- Lower half of a micro servo's output: it locates the output wheel, carries a free-running gear and turns the feedback potentiometer.
- Datum: upper face of the lower ball bearing, on the axis, z up, mm.
- Bearing bore 2.0, z = -2.3 to 0. A push on the horn must end on its inner ring.
- Potentiometer rotor, plastic: D hole 2.0 with its flat 0.70 from the axis, z = -5.6 to -3.1. No play is allowed; 0.005 there costs 0.8 degree.
- Free gear: bore 1.8, z = 1.1 to 3.7, needs about 0.05 end play at each face.
- Passing wheel, on a pin beside this shaft: z = 0.25 to 0.75, its tips 1.41 from the axis.
- Output wheel: underside at 3.75, socket 1.805 across, floor at 7.15; in the last 1.05 a flat 0.61 from the axis, facing the same way as the rotor's. Retaining compound bonds the stem in the socket.
- At stall the lower bearing reacts 61 N sideways. Drive torque does not pass through this part.
- Greased, -10 to 50 C. 50,000 a year.

Bending and feedback play set this shaft; torque hardly matters. The worst section is the stem where it enters the wheel: 61 N x 4.9 mm / 0.56 mm³ = 535 MPa. Stainless 420 hardened to 50 HRC carries that and gives the free gear a hard track.

It is metal injection moulded with both flats in place, so grinding has little left to remove. The rounds are then ground: 1.99 mm in the bearing, and 1.785 mm for the stem, which leaves the gear 0.015 mm of play.

A 2.5 mm collar between them sits on the bearing's inner ring and takes the push. It is 1.05 mm high, which gives the gear its 0.05 mm, and it clears the passing wheel's tips by 0.16 mm. Fillets of 0.1 mm ease both corners.

The lower flat is ground 0.72 mm from the axis, plus or minus 0.005. Against the rotor's 0.70 mm flat, less the 0.005 mm by which the round can back off in its hole, that is at least 0.010 mm tight, and the plastic yields. The upper flat, 0.60 mm from the axis, is 0.01 mm loose in the wheel, and the stem can back off another 0.01 mm in its socket. Together that would cost about 3.5 degrees, so the retaining compound must fill both gaps. Both ends taper, so that they find their holes.

The part in OpenSCAD (millimetres):

```openscad
// Output shaft. z = 0 is the tip in the potentiometer. Both tips taper past their flats.

$fn = 96;
eps = 0.01;

DECK_TOP = 14.35;
FUNNEL = 0.3;
LEAD_IN = 0.15;
RUNNING_PLAY = 0.015;
SLIDE_FIT = 0.01;
END_PLAY = 0.05;
SECOND_FACE = 0.5;
SECOND_Z = DECK_TOP + 0.25;  // underside of the wheel that passes the collar; THIRD_Z is the free gear's
THIRD_Z = SECOND_Z + SECOND_FACE + 0.35;
LOWER_BEARING_BORE = 2;
// the free gear turns on the stem and rests on the collar
THIRD_BORE = 1.8;
STEM_Z = 9;
STEM_TOP = 21.5;
COLLAR_D = 2.5;
COLLAR_FILLET = 0.1;
STEM_D = THIRD_BORE - RUNNING_PLAY;
LOWER_JOURNAL = LOWER_BEARING_BORE - SLIDE_FIT;
STEM_FLAT = 0.6;
STEM_FLAT_LENGTH = 1.2;
POT_FLAT = 0.7;
POT_FLAT_LENGTH = 2.5;
POT_GRIP = 0.02;

collar = DECK_TOP - STEM_Z;
stem = THIRD_Z - END_PLAY - STEM_Z;
top = STEM_TOP - STEM_Z;
journal_r = LOWER_JOURNAL / 2;
stem_r = STEM_D / 2;

// quarter turn, clockwise from the angle start
function fillet_arc(x, y, start) =
    [for (a = [0:7.5:90]) [x + COLLAR_FILLET * cos(start - a), y + COLLAR_FILLET * sin(start - a)]];

module profile() {
    polygon(concat(
        [[0, 0], [POT_FLAT - LEAD_IN, 0], [journal_r, 2 * FUNNEL]],
        fillet_arc(journal_r + COLLAR_FILLET, collar - COLLAR_FILLET, 180),
        [[COLLAR_D / 2, collar], [COLLAR_D / 2, stem]],
        fillet_arc(stem_r + COLLAR_FILLET, stem + COLLAR_FILLET, 270),
        [[stem_r, top - FUNNEL], [STEM_FLAT - LEAD_IN, top], [0, top]]
    ));
}

difference() {
    rotate_extrude() profile();
    // flats for the potentiometer and the output wheel, both toward +x at mid-travel
    translate([POT_FLAT + POT_GRIP, -COLLAR_D / 2, -eps])
        cube([COLLAR_D, COLLAR_D, POT_FLAT_LENGTH + eps]);
    translate([STEM_FLAT, -COLLAR_D / 2, top - STEM_FLAT_LENGTH])
        cube([COLLAR_D, COLLAR_D, STEM_FLAT_LENGTH + eps]);
}
```
